- Fills the gap between a robot's base plate and one of its two rear swivel castors.
- The base plate's underside is 120 mm above the floor. The castor is 100 mm high to the top of its mounting plate.
- Castor plate: 60 x 60 mm, 2.5 mm thick, with four 6.2 mm holes on a 48 mm square.
- Base plate: steel, 6 mm thick, with M6 threads on the same square.
- Load: 140 N on a ramp, three times that over a door threshold. The wheel's contact point swings round 20 mm off centre.
- The height may vary by 0.3 mm, because the rubber wheels give a little.
- It is fitted from below, and gets damp with disinfectant.
- 400 a year.

The gap is 120 − 100 = 20 mm, and the load is small: 420 N on about 3,460 mm² is 0.12 MPa. What matters is a flat seat and easy fitting. Four loose tubes would do the spacing, but somebody would have to hold them all while driving screws from below. One block is a single piece to hold, and it backs the castor's whole plate as the load swings round.

I saw it from 60 x 20 mm flat bar in 6061 aluminium, which stands up to the damp without paint. The bar's thickness is the block's height, so neither large face needs milling; drawn bar keeps well within 0.3 mm. Four 6.6 mm holes on the 48 mm square are drilled in a jig. They are clearance holes, so the screws pass straight through to the base plate's threads.

The model, in build123d:

```python
"""Castor block. Between a rear castor and the base plate."""

from build123d import *

CLEAR = {3: 3.4, 4: 4.5, 5: 5.5, 6: 6.6, 8: 9}  # clearance holes, ISO 273 medium
PLATE_Z = 120
CASTOR_H = 100
CASTOR_SIZE = 60
CASTOR_PITCH = 48
RISING = (Align.CENTER, Align.CENTER, Align.MIN)


def grid(pitch, x=0, y=0):
    """The four corners of a rectangle about x, y."""
    return [(x + i * pitch[0] / 2, y + j * pitch[1] / 2) for i in (-1, 1) for j in (-1, 1)]


BLOCK_H = PLATE_Z - CASTOR_H
BLOCK_HOLES = [(*point, CLEAR[6]) for point in grid((CASTOR_PITCH, CASTOR_PITCH))]

with BuildPart() as block:
    Box(CASTOR_SIZE, CASTOR_SIZE, BLOCK_H, align=RISING)
    for x, y, diameter in BLOCK_HOLES:
        with Locations((x, y, BLOCK_H)):
            Hole(diameter / 2)

result = block.part
```
